Please design the catch wheel of a robot joint's brake. It spins with the motor at up to 3,030 rpm, gripped between two friction linings. When power fails, a pin rises beside it, stops it dead, and the linings slip.

Datum: the motor's axis and the wheel's underside, z = 0.

- Shaft through it: 15.94 mm.
- Linings: 17 mm inside, 25 mm outside; they slip at 0.4 Nm.
- Pin: 10 mm head centred at radius 28.5. Its top lies at z = −1.2 when down and 1.8 when up, and should clear the upper face by 0.5 mm.
- A fixed wall stands at radius 27.1. Three fixed hex posts reach in to radius 26.3.
- The gear is 101:1. The joint may turn 1.5° at most before the pin is met.

The wheel's own spin energy has no way out but its own spring. The surroundings are dry. 12,000 pieces a year.

Two arms would let the joint turn 180/101 = 1.8°; three give 1.2°. More arms would add inertia that the 1.5° doesn't call for.

The wheel must absorb its own energy, about 0.05 J at full speed, by bending. A thickness of 1.3 mm keeps the blow on the pin low and puts the raised pin 0.5 mm over its upper face. The arms taper from about 6.7 mm at the hub to 2.5 mm at the tip, which spreads the bending along them, and 8 mm fillets lead them into the hub. I estimate 780 MPa at the strike. Hardened 42CrMo4 yields at 1,450 MPa.

The 25 mm hub matches the linings. The 16.2 mm bore turns freely on the shaft. Tips at radius 25.6 overlap the pin's head by 2.1 mm and clear the wall by 1.5 mm and the posts by 0.7 mm.

The flat outline is blanked, then hardened, and both faces are ground for even slip.

CAD program (build123d, mm):

```python
"""Small brake star."""

import math
from build123d import *

WALL = 3.5
BOND = 0.03  # epoxy gap a side
SHIELD = 3
SNAP_RINGS = {"SB42": (43.2, 1.5, 2.3), "SB27": (27.8, 1.2, 2.1), "SW30": (29.2, 1.5, 2.3),  # for bores and shafts: groove diameter, thickness, width
              "SW24": (23.2, 1.2, 1.75), "SW20": (19.2, 1.2, 1.75), "SW16": (15.4, 1.2, 1.75)}
STAR_T = 1.3
STAR_TIP = 2.5
STAR_FILLET = 8
LINING = 0.5
CLUTCH_PLATE = 0.8
MAGNET = 1.5
MAGNET_GAP = 1.8
LINED_PLATE = CLUTCH_PLATE + BOND + LINING
PIN_HEAD_H = 3
PIN_BELOW = 9.4
GUARD = 2
GUARD_GAP = 1.5
EYE = (2.5, 3.5)
BOARD = 1.6
WASHER = 0.5
HEAT_PLATE = 3
MID_POST = 7
SHIM = 0.2


class Size:
    """The sizes of one joint module: radii, and heights along its axis."""

    def __init__(self, **sizes):
        self.__dict__.update(sizes)
        self.inside = self.r - WALL
        self.cam_seat = self.ring + 1.3 + self.cam_seal[2] + self.cam_m
        self.shaft_end = self.cam_seat + 3
        self.nose = self.front[0] / 2 - 0.05
        self.front_top = self.front_z + self.front[2]
        self.rear_top = self.rear_z + self.rear[2]
        self.board = self.deck + SHIELD + self.low_post
        self.bore_ring, self.shaft_ring, self.clutch_ring = f"SB{self.front[1]}", f"SW{self.front[0]}", f"SW{2 * self.clutch_seat}"
        self.magnet = self.board - MAGNET_GAP - MAGNET
        self.clutch_top = self.magnet - SNAP_RINGS[self.clutch_ring][1] - 2 * self.cone[2]
        self.star = self.clutch_top - LINED_PLATE - STAR_T
        self.clutch = self.star - LINED_PLATE
        self.guard = self.star_r + GUARD_GAP + GUARD
        self.eye = self.guard + 0.4 + EYE[0] / 2
        self.pin_top = self.board - PIN_BELOW
        self.pin_foot = self.pin_top - PIN_HEAD_H - self.stem
        self.plate = self.board + BOARD + WASHER
        self.plate_top = self.plate + HEAT_PLATE
        self.steady_top = self.plate_top + 0.8
        self.hub = self.steady_top + SHIM
        self.cover = self.plate_top + MID_POST


SMALL = Size(
    name="Small", r=38, mouth=-46.2, face=-55.7, port=44, throat=28, crotch=(3, 1.5), flank=16,
    rim=24.7, slant=22, top=54.5, tilt=0, crown=1, edge=9, posts={60: 8, 180: 8, 300: 8}, post_r=29.5,
    # size 14 strain wave gear and output seal
    gear_r=35, ring_r=25, spline_r=18, roller=2.8, cam_w=6, ring=-42, race=-34, hat=-18.5, hat_pcr=32, ring_pcr=22,
    screws=8, ring_screws=8, m=3, hat_screw=22, ring_screw=10, cam_m=2, web=-47.2, seal_r=31, seal=(-44, 4), cam_seal=(14, 22, 4), drum=-7.5,
    # 50 mm motor
    stator_r=25, gap_r=15, rotor_bore=11, stack=(-8, 4), turns=2.6, sleeve=28.5, floor=-11.8, deck=8.5, rib=14,
    front=(20, 27, 4), front_z=-15.2, rear=(17, 26, 5), rear_z=6, steady=(10, 15, 4), tube_r=5.5, tube_bore=4,
    # brake and springs
    pin_r=28.5, pin_at=120, stem=18, star_r=25.6, star_arms=3, star_root=8, star_window=None,
    clutch_seat=8, clutch_r=12.5, cone=(0.35, 0.85, 0.53), wave=(0.25, 1.3),
    # board and encoders
    low_post=12, board_r=33.5, board_flat=28.5, socket_row=22.5, magnet_r=13, disc_r=14, head_at=240, cover_r=21,
    sockets={"J4": -18, "J3": -12.2, "J1": -4.6, "J2": 4.6, "J5": 15}, feeds={"J1": "+48V_IN", "J2": "+48V_OUT"}, poles=(1, 2),  # plus and minus of a JST VH plug
)
X = Vector(1, 0, 0)
CUT = Mode.SUBTRACT


def sin(a):
    return math.sin(math.radians(a))


def cos(a):
    return math.cos(math.radians(a))


def polar(r, a, z=0):
    return Vector(r * cos(a), r * sin(a), z)


def sharp(sketch):
    """The corners of a sketch's outline at which the edges aren't tangent."""
    edges = sketch.face().outer_wire().order_edges()
    kinks = [b @ 0 for a, b in zip([edges[-1], *edges], edges) if (a % 1).get_angle(b % 0) > 8]
    return [v for v in sketch.vertices() if any((Vector(v) - k).length < 1e-4 for k in kinks)]


s = SMALL

with BuildPart() as piece:
    with BuildSketch() as blank:
        Circle(s.clutch_r)
        with PolarLocations(0, s.star_arms):
            Polygon((s.clutch_seat, -s.star_root / 2), (s.star_r, -STAR_TIP / 2), (s.star_r, STAR_TIP / 2), (s.clutch_seat, s.star_root / 2), align=None)
        fillet([v for v in sharp(blank.sketch_local) if Vector(v).length < s.clutch_r + 1], STAR_FILLET)
        fillet(sharp(blank.sketch_local), 0.6)
        Circle(s.clutch_seat + 0.1, mode=CUT)
        if s.star_window:
            (near, wide), (far, narrow) = s.star_window
            a = math.degrees(math.acos((wide - narrow) / (far - near)))
            for at, r in s.star_window:
                with PolarLocations(at, s.star_arms):
                    Circle(r, mode=CUT)
            with PolarLocations(0, s.star_arms):
                Polygon(X * near + polar(wide, -a), X * far + polar(narrow, -a), X * far + polar(narrow, a), X * near + polar(wide, a), align=None, mode=CUT)
    extrude(amount=STAR_T)

result = piece.part
```
